Datum: mast axis x = y = 0, floor z = 0; nose −x, port −y. Sizes in mm.
- Job: port upper half of a toy helicopter's cartoon cabin, with peaked cap and boom top; it also steadies what lies inside.
- Opposite half: meets at y = 0. Three 1.2 mm screws come from it, 3 deep, at (x, z) = (5.6, 54.4), (19, 29), (−16.2, 47.4).
- Lower cabin: rim at z = 25, x −31.7 to 21.2, half width 18.7. Two tabs, outer faces y = −15.1, have 1.85 holes at x = −12 and 3, z = 27.2.
- Mast tube: 4.3 across, top z = 57; a 2 mm shaft turns above.
- Motor: 7 across at x = 9.5, top z = 50; must not rise. It needs cooling air.
- Circuit board: port face y = 2.4, needs backing at (−18.5, 27).
- Tail: lower boom half, up to z = 44.4, with a 1 mm upright fin on y = 0, whose root has a 1.4 hole for a peg at (x, z) = (59.5, 46).
- Dark side panes, fitted from inside.
- Blades sweep down to z = 60.
- Falls: 27.5 g from 1 m.
- 200,000 a year.

The half has to look like a cartoon cap and also hold motor, mast tube and board without extra pieces. I mould it in ABS, which is tough and takes glue. The mould opens sideways, along y, so dome, peak, boom, window openings and the four 1.5 mm air holes all come free.

Walls are 0.9 mm and the dome 1 mm, to save weight; the peak is cored from inside. The screws bite in 0.95 mm pilots, 4 mm deep, in 2.9 mm bosses that rise from the outer wall to the middle plane.

A rib ends 0.15 mm above the motor. A shelf under the dome is cut to 4.6 mm round the mast tube, and above it the hole narrows to 2.6 mm round the shaft. Two 1.6 mm pegs with shoulders carry the tabs of the lower cabin. A 2.1 mm post crosses the middle plane and stops 0.05 mm short of the board. The face's rim and the windscreen stand 0.4 mm proud.

The model, in build123d:

```python
"""Canopy port."""

import math
from bisect import bisect
from functools import cache
from build123d import *

WALL = 0.9
PLAY, FIT = 0.05, 0.15  # a glue line; room round a piece in its opening
DRAFT = 0.7
CABIN = [  # level sections: z, nose, back, half width
    (14, -19.5, -10, 3.2), (15, -22.8, 1, 8.6), (17, -26, 11.5, 13), (20, -29.2, 17.2, 16.3), (25, -31.7, 21.2, 18.7), (30, -31.8, 23.4, 19.3),
    (35, -30.4, 24.5, 19.1), (40, -28.3, 24.4, 18.4), (45, -25.4, 22.8, 16.8), (49, -21.8, 19.7, 14.2), (52, -16.6, 15, 10), (53.6, -11, 9, 4.8)]
FULLNESS = (2.45, 2.2)  # of the sections' front and rear halves; 2 is an ellipse
WAIST = 25
DOME_AT, DOME_LONG, DOME_R, DOME_WALL = (-2, 0, 49.4), 15.4, 9, 1
PEAK_AT, PEAK_R, PEAK_EDGE, PEAK_CROWN = (-18.2, 0, 41.9), 15.4, 1.0, 4.4
PEAK_ROOM = (10, 1.4, 2.1)  # its radius, and its floor and roof there
VENTS, VENT_D = [(-10.8, 47.7), (-8.4, 50.2), (-13.2, 49.9), (-11, 52.9)], 1.5  # x, z
DOME_SLOTS, DOME_SLOT = (-12.2, -7), (4.2, 1.3)
WINDOWS = [  # corners: x, z, radius
    [(-21.2, 29.8, 1.2), (-7.3, 30.2, 2), (-8, 44.4, 1.6), (-13.2, 44.4, 0.9)],
    [(-1.7, 29.9, 1.6), (9.2, 29.9, 1.6), (8, 44.5, 3.6), (-2, 44.8, 1.4)]]
DOORS = [
    [(-23.4, 30, 3), (-20, 23.3, 2), (-6.2, 23.3, 3.5), (-6.2, 46.2, 3.5), (-14.8, 46.2, 3.5)],
    [(-4.2, 23.3, 2.5), (10.2, 23.3, 4), (11.8, 30, 6), (10, 46.4, 5), (-4.2, 46.7, 2.5)]]
DOOR_LINE, RELIEF = 0.5, 0.2
RAISED = 0.4  # the face's rim, the windscreen and the doors' hinges stand so far proud of the canopy
RIM = [(-34, 27.1, 0.1), (-28.6, 27.1, 5), (-24.2, 33.6, 10), (-19.6, 43, 0.1), (-20.6, 43, 0.1), (-25, 33.9, 10), (-28.2, 29.3, 4), (-34, 29.3, 0.1)]
SCREEN = [(-28, 43, 0.1), (-17.7, 43, 0.3), (-12.9, 50.8, 1.5), (-18, 53.8, 0.1), (-28, 53.8, 0.1)]
HINGES, HINGE = [(-20.8, 29), (9.2, 29.2)], (3.6, 0.6)
SHELL_SCREWS = [(5.6, 54.4), (19, 29), (-16.2, 47.4)]  # x, z; driven from the starboard side
TABS = (-12, 3)
TAB_Y = 15.2
TAB_Z = 27.2
TAB_PEG = 1.6
KEEPER_X = 12.2  # a rib of the canopy keeps the motor down in its socket
SHELF_X, SHELF_Z = 3.4, 53.9
BOARD_PEG = (-18.5, 27)
BOARD_POST = 2.1
BOOM = [(19, 32.4, 47.7, 6), (68.2, 42.9, 48.4, 2.2)]  # x, underside, top, half width
BOOM_SEAM, BOOM_TIP, BOOM_WALL = 44.4, 0.9, 1
KEEL_SOLID = 54
FIN = [(54.4, BOOM_SEAM - 0.5), (64.2, BOOM_SEAM - 0.5), (65, 57.6), (61.2, 57.6), (55.6, 48.4)]
FIN_T, FIN_PEG, FIN_PEG_D = 1, (59.5, 46), 1.2
SCREW_L = 4
PILOT = 0.95
BOSS = 2.9
DECK_Z = 33.3
PLATE = 0.7
MOTOR_Z = DECK_Z + PLATE
CORELESS_MOTOR_L = 16  # can length, without the front bearing's nose
OUTER_D = 2
TUBE_D, TUBE_TOP = 4.4, 57
BOARD_T, BOARD_Y = 0.8, 3.2
CUT, KEEP = Mode.SUBTRACT, Mode.INTERSECT
sin, cos, tan = (lambda a, f=f: f(math.radians(a)) for f in (math.sin, math.cos, math.tan))


def rod(start, end, d, d_end=None):
    """A cylinder or cone between two points."""
    way = Vector(end) - Vector(start)
    plane = Plane(start, z_dir=way)
    return Solid.make_cylinder(d / 2, way.length, plane) if d_end is None else Solid.make_cone(d / 2, d_end / 2, way.length, plane)


def post(start, end, d):
    """A drafted pin or boss, d across at its free end."""
    return rod(start, end, d + 2 * tan(DRAFT) * (Vector(end) - Vector(start)).length, d)


def peg(start, end, d):
    """A short locating pin with a lead-in."""
    pin = rod(start, end, d)
    return pin.chamfer(0.3, None, pin.faces().sort_by_distance(end)[0].edges())


def block(x, y, z):
    return Solid.make_box(x[1] - x[0], y[1] - y[0], z[1] - z[0], Plane((x[0], y[0], z[0])))


def rib(x, y, root, tip):
    """A drafted upright block, x by y at its tip."""
    def level(z, more):
        return Wire.make_polygon([(x[0] - more, y[0] - more, z), (x[1] + more, y[0] - more, z), (x[1] + more, y[1] + more, z), (x[0] - more, y[1] + more, z)])
    return Solid.make_loft([level(root, tan(DRAFT) * abs(tip - root)), level(tip, 0)], ruled=True)


def rounded(corners, grow=0):
    """A polygon with a radius at each corner."""
    with BuildSketch() as outline:
        Polygon(*[c[:2] for c in corners], align=None)
        for x, y, radius in corners:
            fillet(outline.vertices().sort_by_distance((x, y, 0))[0], radius)
        if grow:
            offset(amount=grow)
    return outline.sketch.face()


def across(face, y0, y1):
    """An outline in x and z, drawn across the product from y0 to y1."""
    return Solid.extrude(Plane.XZ.offset(-y0) * face, (0, y1 - y0, 0))


@cache
def cabin_line(column, out):
    """Points (z, size) of the cabin's nose, back or side line, moved outward by out."""
    way = -1 if column == 1 else 1
    run = [0]
    for a, b in zip(CABIN, CABIN[1:]):
        run.append(run[-1] + math.hypot(b[0] - a[0], b[3] - a[3]))
    line = Edge.make_spline([Vector(row[0], way * row[column]) for row in CABIN], parameters=run)
    spots = [(line.position_at(k / 240), line.tangent_at(k / 240)) for k in range(241)]
    return [(p.X - out * t.Y, way * (p.Y + out * t.X)) for p, t in spots]


def cabin_section(z, out):
    sizes = []
    for column in (1, 2, 3):
        line = cabin_line(column, out)
        k = min(max(bisect(line, (z,)), 1), len(line) - 1)
        (z0, a), (z1, b) = line[k - 1], line[k]
        sizes.append(a + (b - a) * (z - z0) / (z1 - z0))
    nose, back, half = sizes
    points = []
    for angle in range(90, 450, 15):
        n = FULLNESS[cos(angle) > 0]
        reach = (abs(cos(angle)) ** n + abs(sin(angle)) ** n) ** (-1 / n)
        points.append(Vector((nose + back) / 2 + (back - nose) / 2 * reach * cos(angle), half * reach * sin(angle), z))
    return Wire([Edge.make_spline(points, periodic=True, parameters=list(range(len(points) + 1)))])


@cache
def skin(out=0.0):
    """The cabin as a solid, grown by out."""
    return Solid.make_loft([cabin_section(z, out) for z, _ in cabin_line(3, out)[::12]])


@cache
def layer(inner, outer):
    return skin(outer) - skin(inner)


@cache
def dome(out=0.0):
    with BuildPart() as shape:
        with BuildSketch(Plane.XZ):
            Ellipse(DOME_LONG + out, DOME_R + out)
            split(bisect_by=Plane.XZ, keep=Keep.TOP)
        revolve(axis=Axis.X)
    return Pos(DOME_AT) * shape.part


@cache
def peak():
    with BuildPart() as shape:
        with BuildSketch(Plane.XZ):
            with BuildLine():
                under = Line((0, 0), (PEAK_R - PEAK_EDGE / 2, 0.6))
                edge = TangentArc(under @ 1, (PEAK_R - PEAK_EDGE / 2 + 0.1, 0.6 + PEAK_EDGE), tangent=under % 1)
                top = TangentArc((0, PEAK_CROWN), edge @ 1, tangent=(1, 0))
                Line(top @ 0, under @ 0)
            make_face()
        revolve(axis=Axis.Z)
    return Pos(PEAK_AT) * shape.part


def peak_room(more=0):
    """The peak is cored from inside."""
    r, low, high = PEAK_ROOM
    with BuildPart() as room:
        with BuildSketch(Plane.XZ):
            Polygon((0, low - 0.4 - more), (r + more, low - more), (r + more, high + more), (r / 2, high + 0.9 + more), (0, high + 1 + more), align=None)
        revolve(axis=Axis.Z)
    return Pos(PEAK_AT) * room.part


@cache
def boom(out=0.0):
    """The tail boom, widest at its seam, with a rounded tip."""
    def section(x, low, top, half):
        low, top, half = low - out, top + out, half + out
        turns = range(0, 181, 30)
        return Wire([Edge.make_spline([Vector(x, way * half * cos(a), BOOM_SEAM + high * sin(a)) for a in turns], [(0, 0, high), (0, 0, -high)], parameters=list(map(math.radians, turns)), scale=False)
                     for high, way in ((top - BOOM_SEAM, 1), (low - BOOM_SEAM, -1))])
    (x0, *root), (x1, *tip) = BOOM
    if out <= -BOOM_WALL:  # the room ends ahead of the solid tip
        share = (KEEL_SOLID + 10 - x0) / (x1 - x0)
        return Solid.make_loft([section(x0 - 0.5, *root), section(KEEL_SOLID + 10, *(a + (b - a) * share for a, b in zip(root, tip)))], ruled=True)
    shape = Solid.make_loft([section(x0, *root), section(x1, *tip)], ruled=True)
    if out:
        return shape
    low, top, half = tip
    rounding = [(BOOM_TIP * sin(a), BOOM_TIP * (1 - cos(a))) for a in (0, 30, 55, 80)]
    return shape.fuse(Solid.make_loft([section(x1 + on, low + less, top - less, half - less) for on, less in rounding]))


def door_lines(side):
    return [across(rounded(door, DOOR_LINE / 2) - rounded(door, -DOOR_LINE / 2), side * 8, side * 22).cut(skin(-RELIEF)) for door in DOORS]


def dome_slots():
    with BuildSketch(Plane.XY.offset(53)) as slots:
        with Locations(*[(x, 0) for x in DOME_SLOTS]):
            SlotOverall(*DOME_SLOT, rotation=90)
    return [Solid.extrude(face, (0, 0, 7)) for face in slots.sketch.faces()]


def hinge_outlines():
    with BuildSketch() as outlines:
        with Locations(*HINGES):
            SlotOverall(*HINGE)
    return outlines.sketch.faces()


def fin_outline(corners, grow=0):
    return rounded([(x, z, 0.7) for x, z in corners], grow)


def tail_seats():
    """Where the tail's root and its fin pass through the canopy."""
    return [boom(FIT) & block((0, 40), (-10, 10), (20, BOOM_SEAM)), across(fin_outline(FIN, FIT), -FIN_T / 2 - FIT, 1)]


@cache
def canopy_shell():
    """What both canopy halves share, as the port half."""
    with BuildPart() as shell:
        add(skin())
        add(across(rounded(SCREEN, DOOR_LINE), -22, 1).cut(skin(-RELIEF)), mode=CUT)  # the line round the windscreen
        add([dome(), peak(), boom() & block((0, 80), (-10, 10), (BOOM_SEAM, 60))])
        add([across(rounded(corners), -22, 1) & skin(RAISED) for corners in (RIM, SCREEN)])
        add([skin(-WALL), dome(-DOME_WALL), boom(-BOOM_WALL), peak_room(), across(rounded(SCREEN, -WALL - 0.1), -22, 1) & skin(RAISED - WALL - 0.1)], mode=CUT)
        add(block((-40, 80), (-30, 0), (WAIST, 70)), mode=KEEP)
        add(tail_seats(), mode=CUT)
        add(door_lines(-1), mode=CUT)
        add([across(outline, -22, -8) & layer(-WALL / 2, RAISED) for outline in hinge_outlines()])
        add([across(rounded(window), -22, -8) for window in WINDOWS], mode=CUT)
        add([rod((x, -20, z), (x, 1, z), VENT_D) for x, z in VENTS] + dome_slots(), mode=CUT)
        shelf = Rot(-90, 0, 0) * rib((-SHELF_X, SHELL_SCREWS[0][0]), (-SHELF_Z - 1, -SHELF_Z), -9, 0)
        add(shelf & dome(-WALL / 2))  # it steadies the mast tube
        keeper = Rot(-90, 0, 0) * rib((KEEPER_X - WALL / 2, KEEPER_X + WALL / 2), (-56, -MOTOR_Z - CORELESS_MOTOR_L - FIT), -12, 0)
        add(keeper & skin(-WALL / 2))
        add([rod((0, 0, 50), (0, 0, TUBE_TOP + 0.25), TUBE_D + 0.2), rod((0, 0, 50), (0, 0, 60), OUTER_D + 0.6)], mode=CUT)
        for x in TABS:  # pegs and shoulders for the belly's tabs
            add(post((x, -20, TAB_Z), (x, -TAB_Y - PLAY, TAB_Z), BOSS) & skin(-WALL / 2))
            add(peg((x, -TAB_Y - 0.5, TAB_Z), (x, -TAB_Y + 2, TAB_Z), TAB_PEG))
        x, z = FIN_PEG
        add(rod((x, -3, z), (x, 0, z), FIN_PEG_D) & boom(-BOOM_WALL / 2))  # peg into the fin's root
    return shell.part


def screw_boss(x, z, d):
    """A boss from the port wall to the middle plane."""
    return post((x, -14, z), (x, 0, z), d) & (dome(-WALL / 2) if z > CABIN[-1][0] else skin(-WALL / 2))


@cache
def make_canopy_port():
    with BuildPart() as half:
        add(canopy_shell())
        for x, z in SHELL_SCREWS:
            add(screw_boss(x, z, BOSS))
            add(rod((x, 0, z), (x, -SCREW_L, z), PILOT), mode=CUT)
        x, z = BOARD_PEG  # this post keeps the board against the starboard half's shoulder
        add(post((x, -19, z), (x, BOARD_Y - BOARD_T - PLAY, z), BOARD_POST) & skin(-WALL / 2))
    return half.part


result = make_canopy_port()
```
